Under a server's circuit board, opposite the processor, a plate takes the pull of the heat sink's springs so that the board is not bent. Datum: the processor's centre, x across, y along the air, in mm.

- Four clinched standoffs, hole 4.2, at (±21,±46), pass up through the board. Each is pulled upward with 40 N.
- The processor, 45 x 52.5, presses the board down on the plate.
- Capacitors stand under the board within 20 x 20 about the centre.
- The plate fills the 2.5 between an insulating film on the steel floor and another under the board.
- Two M2.5 flush screws come up from the floor at (0,±38) and carry the sink's weight.
- It must not take a permanent bend. Air at up to 85 °C. Needed: 12,000 a year.

The gap fixes the thickness at 2.5, so the question is whether plain steel is strong enough at its weakest section, beside the capacitors' window. Two standoffs pull 80 N at 46 from the middle, 3,680 N·mm at most. The section there is 33 x 2.5, with a modulus of 34.4 mm³, so the stress is about 107 MPa. Galvanised steel may yield from 140, and it passes without hardening.

The plate is 55 x 104 with corners of 4, which leaves 6.5 from the standoffs' centres to the long edges for clinching. The window is 22 square, 1 clear of the capacitors on each side, with corners of 2 so that no crack starts there. At 21 square those corners would cut in too far: a capacitor in the very corner of the 20 x 20 would stand 0.12 into the steel, which could short it. At 22 they clear it by 0.59.

The film under the board has a window 20 square with corners of 2, which reach 0.83 under such a capacitor. The film's designer is asked for 21 square with corners of 1, which clears the capacitor by 0.29 and still covers the steel's edge.

Outline, window and standoff holes are stamped. The two M2.5 holes are drilled and tapped afterwards, since a punch for that thread would be thinner than the plate. They give five turns of thread.

The model, in CadQuery:

```python
"""Backplate."""

import cadquery as cq

FLAT_D = 2.5
CLINCH_HOLE = 4.2
SINK_BASE = (55, 104, 4)
SINK_HOLES = [(sx * 21, sy * 46) for sx in (-1, 1) for sy in (-1, 1)]
BACKPLATE_T = 2.5
CAP_WINDOW = 20
BACKPLATE_HOLES = [(0, -38), (0, 38)]  # the backplate is screwed to the floor, which so carries the sink

tapped = True

plate = (
    cq.Workplane("XY")
    .rect(*SINK_BASE[:2])
    .extrude(BACKPLATE_T)
    .edges("|Z")
    .fillet(4)
)

window = (
    cq.Workplane("XY")
    .rect(CAP_WINDOW + 2, CAP_WINDOW + 2)  # so that the rounded corners clear the capacitors too
    .extrude(BACKPLATE_T)
    .edges("|Z")
    .fillet(2)
)

plate = plate.cut(cq.Workplane("XY").pushPoints(SINK_HOLES).circle(CLINCH_HOLE / 2).extrude(BACKPLATE_T))
plate = plate.cut(window)
if tapped:
    plate = plate.cut(cq.Workplane("XY").pushPoints(BACKPLATE_HOLES).circle(FLAT_D / 2).extrude(BACKPLATE_T))

result = plate
```
